Joins a glass window to the nose of a drone's dry pressure housing. z runs forward from the housing's front face.

- Housing: wall 4.2 mm thick, 28.2 mm opening, four 3.4 mm holes on a 35 mm circle, reached from inside. A 2 mm O-ring lies in its face at 44.8 mm mean diameter.
- Window: glass disc 42 x 6 mm, rear face at z 11.5.
- A bezel with an M50 x 1 internal thread, z 9 to 15.5, holds the window in.
- Camera: lens 23 mm across, reaching z 10.7. Its metal back plate has its face at z -10.2 and must lose 3 W to the water.
- 1.51 MPa of sea pressure outside, which puts 2,090 N on the glass.
- Sea water in front, dry behind.
- 3,000 a year.

Sealing, threads and heat all point to metal: 6061-T6, turned in two chuckings and hard anodised.

The bore is 24 mm, just enough for the lens. That leaves the glass a seat 9 mm wide all round and only 24 mm to span. A groove round the window's rim takes a 1.5 mm O-ring in a 1.15 mm gap, a squeeze of 23 %. The M50 x 1 thread for the bezel runs outside it.

The sea presses the port onto the housing, so four M3 screws from inside are enough. Their blind threads lie within the face seal, where they stay dry, and their drilled holes end 3.5 mm short of the window's seat.

A sleeve, 28 mm outside, reaches 9.45 mm back through the wall and stops 0.75 mm from the camera's plate, for a soft thermal pad. Pad and sleeve together are about 1.1 K/W, so 3 W cost some 3.3 K before the step into the water.

CAD program (build123d, mm):

```python
"""Camera port."""

import math
from build123d import *

BODY_IN = 5.8
BORE_IN = 10
CAP_WALL = BORE_IN - BODY_IN
TAP_ROOM = 1  # drilled below a blind M3 thread
PORT_D = 50
PORT_BORE = 24
PORT_L = 17.7
PORT_SCREW_R = 17.5
PORT_TAP = 6.5
WINDOW_D = 42
WINDOW_Z = 11.5
WINDOW_SEAT = [(WINDOW_D / 2 + 0.35, PORT_L), (WINDOW_D / 2 + 0.05, PORT_L - 0.8)]
PORT_RELIEF = (5, 8, 0.8)  # from, to, depth
PORT_OUTSIDE = [(PORT_D / 2 - 0.3, 0), (PORT_D / 2, 0.3), (PORT_D / 2, PORT_RELIEF[0]), (PORT_D / 2 - PORT_RELIEF[2], PORT_RELIEF[0]), (PORT_D / 2 - PORT_RELIEF[2], PORT_RELIEF[1]), (PORT_D / 2, PORT_RELIEF[1]),
                (PORT_D / 2, PORT_L - 0.7), (PORT_D / 2 - 0.7, PORT_L)]
GLAND_Z, GLAND_W, GLAND_R = 13.6, 2, WINDOW_D / 2 + 1.15
CAMERA_POST = 6
THERMAL_PAD = 0.75
SLEEVE_D, SLEEVE_L = 28, CAP_WALL + CAMERA_POST - THERMAL_PAD  # the port's sleeve leads the camera's 3 W to the water, at 2.5 K/W
PORT_SLEEVE = [(SLEEVE_D / 2 - 0.3, -SLEEVE_L), (SLEEVE_D / 2, 0.3 - SLEEVE_L), (SLEEVE_D / 2, 0)]


def outline(points, plane=Plane.XZ):
    """A closed polygon as a face; on XZ it is a (radius, z) profile to revolve."""
    return plane * Face(Wire.make_polygon([(u, v, 0) for u, v in points]))


def polar(radius, degrees):
    return radius * math.cos(math.radians(degrees)), radius * math.sin(math.radians(degrees))


def turned(points):
    """A (radius, z) profile turned about Z."""
    return Solid.revolve(outline(points), 360, Axis.Z)


def tapped(d, depth, pitch=0.5, drilled=None):
    """A blind thread below z = 0, with the tap drill's hole under it."""
    drill, floor = (d - pitch) / 2, -(drilled or depth + 2 * pitch * TAP_ROOM)
    return turned([(0, 0), (0, floor - 0.36 * drill), (drill, floor), (drill, -depth), (d / 2, -depth), (d / 2, 0)])


PORT_SCREWS = [polar(PORT_SCREW_R, 90 * k) for k in range(4)]

seat = WINDOW_SEAT[-1][0]
with BuildPart() as port:
    add(turned([(PORT_BORE / 2, -SLEEVE_L), *PORT_SLEEVE, *PORT_OUTSIDE, *WINDOW_SEAT, (seat, GLAND_Z + GLAND_W), (GLAND_R, GLAND_Z + GLAND_W), (GLAND_R, GLAND_Z), (seat, GLAND_Z), (seat, WINDOW_Z), (PORT_BORE / 2, WINDOW_Z)]))
    with Locations([Location((x, y, 0), (180, 0, 0)) for x, y in PORT_SCREWS]):
        add(tapped(3, PORT_TAP), mode=Mode.SUBTRACT)

result = port.part
```
